Design the gear that sits second in a servo's train. It runs free on a 1.0 mm steel shaft, steps the speed down 4.5:1 from the gear before it and 22:7 to the one after, and passes any push on the output down to the housing. A stall puts 24 mN m through it.

Heights in mm start at the housing's rest face, 4.4 across. Both neighbours turn on one axis, 5.3 away, with 25° teeth:

- driving pinion: 8 teeth, module 0.24, shift 0.5, addendum 0.8 modules, from -0.2 to 1.8;
- driven wheel: 22 teeth, module 0.36, shift -0.25, addendum 1.15 modules, from 1.85 to 3.85.

The driving pinion's own wheel passes underneath, with its top at -0.2. The output gear begins at 4.1 on the same shaft. The housing leaves a radius of 4.7. Greased; 300,000 a year.

A stall loads the pinion's teeth with 24 / 1.26 = 19 N. I estimate 60 MPa at their roots, above the 45 MPa yield of moist plain nylon, so this gear is moulded in PA6-GF30, which breaks near 110 MPa.

The ratios give a 36-tooth wheel under a 7-tooth pinion in one piece. The wheel is 4.5 mm in radius, which keeps 0.2 mm to the housing, and 1.5 mm thick, which leaves 0.3 mm under the driven wheel. The pinion is shifted +0.5 to thicken its few teeth. It rises to 4.05 mm, 0.05 mm short of the output gear, so a push from above goes straight down through it to the rest face.

A 1.03 mm bore gives 0.03 mm of play and leaves a rim of 0.43 mm under the tooth roots. The gate's well is 3.0 mm from the axis, outside the rest face, so the stub never rides on it.

CAD program (FreeCAD, mm):

```python
"""Second gear. Its underside is at z = 0, which is 0.05 above the housing's rest face; GEAR_2_Z and OUTPUT_Z are heights above the servo's bottom face."""

from math import acos, cos, degrees, pi, radians, sin, tan
import FreeCAD as App
import Part
from FreeCAD import Vector

PRESSURE_ANGLE, BACKLASH, TOOTH_BEVEL = 25, 0.04, 0.15
SECOND_WHEEL = (0.24, 36, -0.4, 1.15, 0.65)
THIRD_PINION = (0.36, 7, 0.5, 0.8, 1.0)
GEAR_2_Z, GEAR_2_WHEEL = 17.25, 1.5
OUTPUT_Z = 21.3
END_PLAY = 0.05
RUN_PLAY = 0.03
WELL_D = 1.4
WELL_DEPTH = 0.3
OUTER_WELL_R = 3.0
POT_SHAFT = 1.0


def polar(radius, angle):
    return Vector(radius * cos(radians(angle)), radius * sin(radians(angle)), 0)


def tip_radius(teeth):
    module, count, shift, addendum, _ = teeth
    return module * (count / 2 + shift + addendum)


def spur(z, teeth, first=180):
    """Involute teeth, radial below the base circle, with roots that are tangent to both flanks; a tooth stands at the angle first."""
    module, count, shift, _, depth = teeth
    alpha, pitch_r, pitch = radians(PRESSURE_ANGLE), module * count / 2, 360 / count
    base_r, foot_r, tip_r = pitch_r * cos(alpha), pitch_r + module * (shift - depth), tip_radius(teeth)
    thickness = module * (pi / 2 + 2 * shift * tan(alpha)) - BACKLASH / 2
    start_r = max(base_r, foot_r)
    radii = [start_r + (tip_r - start_r) * (k / 5) ** 1.5 for k in range(6)]
    half = [degrees(thickness / (2 * pitch_r) + tan(alpha) - alpha - tan(acos(base_r / r)) + acos(base_r / r)) for r in radii]
    gap = radians(pitch / 2 - half[0])
    slope = gap + acos(base_r / start_r)
    root_r = foot_r * (cos(gap) - sin(gap) * (1 - sin(slope)) / cos(slope))
    edges = []
    for at in (first + k * pitch for k in range(count)):
        rising, falling = Part.BSplineCurve(), Part.BSplineCurve()
        rising.interpolate([polar(r, at - a) for r, a in zip(radii, half)])
        falling.interpolate([polar(r, at + a) for r, a in zip(radii[::-1], half[::-1])])
        if foot_r < base_r:
            edges.append(Part.LineSegment(polar(foot_r, at - half[0]), polar(base_r, at - half[0])).toShape())
        edges.append(rising.toShape())
        edges.append(Part.Arc(polar(tip_r, at - half[-1]), polar(tip_r, at), polar(tip_r, at + half[-1])).toShape())
        edges.append(falling.toShape())
        if foot_r < base_r:
            edges.append(Part.LineSegment(polar(base_r, at + half[0]), polar(foot_r, at + half[0])).toShape())
        edges.append(Part.Arc(polar(foot_r, at + half[0]), polar(root_r, at + pitch / 2), polar(foot_r, at + pitch - half[0])).toShape())
    outline = Part.Face(Part.Wire(edges))
    return outline.translated(Vector(0, 0, z))


def bevelled_end(radius, z, size):
    """The corner that a lead-in takes off teeth that end at height z."""
    a = Vector(radius - 2 * size, 0, z + size)
    b = Vector(radius + size, 0, z - 2 * size)
    c = Vector(radius + size, 0, z + size)
    return Part.Face(Part.makePolygon([a, b, c, a]))


def gate_well(radius):
    """What is sunk into a wheel's underside round the gate."""
    return Part.makeCone(WELL_D / 2, WELL_D / 2 - 0.1, WELL_DEPTH, Vector(radius, 0, 0))


wheel = SECOND_WHEEL
wheel_face = GEAR_2_WHEEL
pinion = THIRD_PINION
height = OUTPUT_Z - END_PLAY - GEAR_2_Z
axle = POT_SHAFT
well_r = OUTER_WELL_R
first = 180

gear = spur(0, wheel).extrude(Vector(0, 0, wheel_face))
gear = gear.fuse(spur(wheel_face, pinion, first).extrude(Vector(0, 0, height - wheel_face))).removeSplitter()

# Bore, with a 90 degree countersink in the underside
bore_r, sink_r = (axle + RUN_PLAY) / 2, axle / 2 + 0.1
gear = gear.cut(Part.makeCylinder(bore_r, height))
gear = gear.cut(Part.makeCone(sink_r, 0, sink_r))

corner = bevelled_end(tip_radius(pinion), height, TOOTH_BEVEL)
gear = gear.cut(corner.revolve(Vector(0, 0, 0), Vector(0, 0, 1), 360))
gear = gear.cut(gate_well(well_r))

result = gear
Part.show(result)
```
